- A light lid on a drone motor's turning cap. It sheds rain and dust from the middle but lets cooling air out at the edge.
- Datum: the cap's flat top, 28.4 mm across. From there the cap falls 0.8 mm by radius 15.4, then to 3.8 mm below the datum at radius 36.2, and stays level beyond.
- The cap's air windows run from radius 20.5 to 39.
- A 10 mm shaft pilot stands in the centre. Six M3 screws pass on a 20 mm circle: four at 45° to the x axis, two on it.
- A propeller foot, 32 mm across, clamps the lid's middle. Only the middle may be clamped.
- 3,300 rpm, outdoors. 1,000 a year.

A thin round shell with a shallow cone suits spinning: one simple former and a flat disc. I use 5052-H32, 0.8 mm thick, which forms without cracking and resists weather. Spin stress is no issue: 2,700 × 12.8² is 0.4 MPa at the rim.

The middle is a raised flat of 15 mm radius, clamped under the foot. A small step leads from it to the cone, which follows the cap's own. The rim ends 3.5 mm below the datum and so stands 0.3 mm clear of the cap. If it touched, the foot would clamp the rim as well and bend the lid.

The rim is 37 mm in radius, about 2 mm short of the windows' outer edge. Air leaves through that ring while the lid covers the rest.

The centre hole is 10.2 mm, so the shaft's pilot is free to locate the propeller. Six 3.4 mm holes are drilled in a jig.

The part in FreeCAD (millimetres):

```python
"""Rotor cover. z = 0 is the underside of the motor's base; the cap's flat top, the brief's datum, is at z = 27.2."""

import math
import FreeCAD as App
import Part
from FreeCAD import Vector

M3_CLEAR = 3.4
MOTOR_H = 28
CAP_SHOULDER_Z = 23.4
COVER_R, COVER_FLAT_R, COVER_T, COVER_BORE = 37, 15, 0.8, 10.2
COVER_STEP_R, COVER_STEP = 16.2, 0.8  # the raised pad under the hub's foot
COVER_RIM_Z = CAP_SHOULDER_Z + 0.3  # the rim stands clear of the cap, so that only the flat is clamped
CAP_TOP_Z = MOTOR_H - COVER_T
MOUNT_R = 10


def on_circle(radius, count, start=0):
    return [(radius * math.cos(math.radians(start + 360 * k / count)), radius * math.sin(math.radians(start + 360 * k / count))) for k in range(count)]


MOUNT_SCREWS = on_circle(MOUNT_R, 4, 45)
COVER_SCREWS = on_circle(MOUNT_R, 2)  # they hold cover and cap to the flange; their heads lie in the hub's foot and clock it
FLANGE_SCREWS = MOUNT_SCREWS + COVER_SCREWS


def half_section(*points):
    """A turned outline in the XZ plane from corners (r, z)."""
    corners = [Vector(r, 0, z) for r, z in points]
    return Part.Face(Part.makePolygon(corners + corners[:1]))


step_z = CAP_TOP_Z - COVER_STEP
steep, slope = math.atan2(COVER_STEP, COVER_STEP_R - COVER_FLAT_R), math.atan2(step_z - COVER_RIM_Z, COVER_R - COVER_STEP_R)
lean, mitre = (steep + slope) / 2, COVER_T / math.cos((steep - slope) / 2)
cover = half_section(
    (COVER_BORE / 2, CAP_TOP_Z), (COVER_FLAT_R, CAP_TOP_Z), (COVER_STEP_R, step_z), (COVER_R, COVER_RIM_Z),
    (COVER_R + COVER_T * math.sin(slope), COVER_RIM_Z + COVER_T * math.cos(slope)), (COVER_STEP_R + mitre * math.sin(lean), step_z + mitre * math.cos(lean)),
    (COVER_FLAT_R + COVER_T * math.tan(steep / 2), MOTOR_H), (COVER_BORE / 2, MOTOR_H)).revolve(Vector(0, 0, 0), Vector(0, 0, 1), 360)
cover = cover.cut([Part.makeCylinder(M3_CLEAR / 2, MOTOR_H, Vector(x, y, 0)) for x, y in FLANGE_SCREWS])

result = cover
Part.show(result)
```
